- Hangs a two-channel flow meter under the front cross beam of a spraying drone.
- Datum: middle of the beam's flat underside; x across, y forward, z up, in mm.
- Beam: M4 threads at x ±22, y 0. The beam is 30 wide.
- Meter: its flat front face, 64 wide and 56 high, must lie at y +12 with its centre at z -94. It has M3 threads at x ±22 on that centre line. Its body reaches back from there, and hoses leave it upward and downward.
- The meter weighs 150 g. With filled hoses, a hard landing pushes it forward or back with 10 N.
- Outdoors, wetted by spray.
- 2,000 a year; no progressive press tool.

Two flat faces at a right angle, with four holes, call for one bent strip. At this number it is laser-cut from 2 mm 5052-H32, which bends without cracking, then folded once and anodised.

One leg lies under the beam, and the other hangs in front of the meter, so the hoses above and below stay free. The strip is 62 mm wide, which leaves 9 mm from each hole's centre to the edge. The hanging leg ends 22 mm below the meter's screws. The bend has an inside radius of 2 mm, equal to the thickness.

The weakest line is across the two M4 holes. There 10 N × 94 mm works on about 35 mm³, which is 27 MPa, far below yield.

The model, in build123d:

```python
"""Meter bracket, drawn where it sits on the aircraft: the datum, the middle of the beam's underside, is at (0, 260, 504)."""

import math
from build123d import *

CLEARANCE = {2.5: 2.9, 3: 3.4, 4: 4.5, 5: 5.5, 6: 6.6, 8: 9.0}
BEAM_Z = 540
BEAM_H = 72
BEAM_BOTTOM = BEAM_Z - BEAM_H / 2
CROSS_Y = 260
METER_Y = 272
METER_Z = 410
METER_SCREWS = 22
METER_PLATE = 2


def at_z(z):
    return Plane.XY.offset(z)


def at_x(x):
    """Sketch plane with the coordinates (y, z); it faces +x."""
    return Plane.YZ.offset(x)


def at_y(y):
    """Sketch plane with the coordinates (x, z); it faces -y."""
    return Plane.XZ.offset(-y)


def anticlockwise(points):
    area = sum(a[0] * b[1] - b[0] * a[1] for a, b in zip(points, [*points[1:], points[0]]))
    return list(points) if area > 0 else list(points)[::-1]


def rounded(points, r=0.0, closed=True):
    """Lines and arcs through corners (x, y) or (x, y, radius)."""
    spots, count, runs = [Vector(p[0], p[1]) for p in points], len(points), []
    for k, p in enumerate(points):
        radius = (p[2] if len(p) > 2 else r) if closed or 0 < k < count - 1 else 0
        here = spots[k]
        back, on = (spots[k - 1] - here).normalized(), (spots[(k + 1) % count] - here).normalized()
        half = math.radians(back.get_angle(on)) / 2
        if radius <= 0 or half > 1.569:
            runs.append([here])
            continue
        leg, rise = radius / math.tan(half), radius / math.sin(half) - radius
        runs.append([here + back * leg, here + (back + on).normalized() * rise, here + on * leg])
    edges = []
    for k, run in enumerate(runs):
        if len(run) == 3:
            edges.append(Edge.make_three_point_arc(*run))
        if (closed or k < count - 1) and (runs[(k + 1) % count][0] - run[-1]).length > 1e-5:
            edges.append(Edge.make_line(run[-1], runs[(k + 1) % count][0]))
    return Wire(edges)


def outline(points, r=0.0, on=Plane.XY):
    return Face(rounded(anticlockwise(points), r)).moved(on.location)


def disc(d, x=0.0, y=0.0, on=Plane.XY):
    return Face(Wire.make_circle(d / 2)).moved(on.location * Pos(x, y))


def meter_profile():
    """The bracket's section (y, z): one leg under the front beam, one hanging down."""
    t, top = METER_PLATE, BEAM_BOTTOM
    return [(CROSS_Y - 12, top), (METER_Y + t, top, 2 * t), (METER_Y + t, METER_Z - 22), (METER_Y, METER_Z - 22), (METER_Y, top - t, t), (CROSS_Y - 12, top - t)]


with BuildPart() as bracket:
    extrude(outline(meter_profile(), on=at_x(0)), METER_SCREWS + 9, both=True)
    extrude([disc(CLEARANCE[4], s * METER_SCREWS, CROSS_Y, at_z(BEAM_BOTTOM)) for s in (-1, 1)], -METER_PLATE, mode=Mode.SUBTRACT)
    extrude([disc(CLEARANCE[3], s * METER_SCREWS, METER_Z, at_y(METER_Y)) for s in (-1, 1)], -METER_PLATE, mode=Mode.SUBTRACT)

result = bracket.part
```
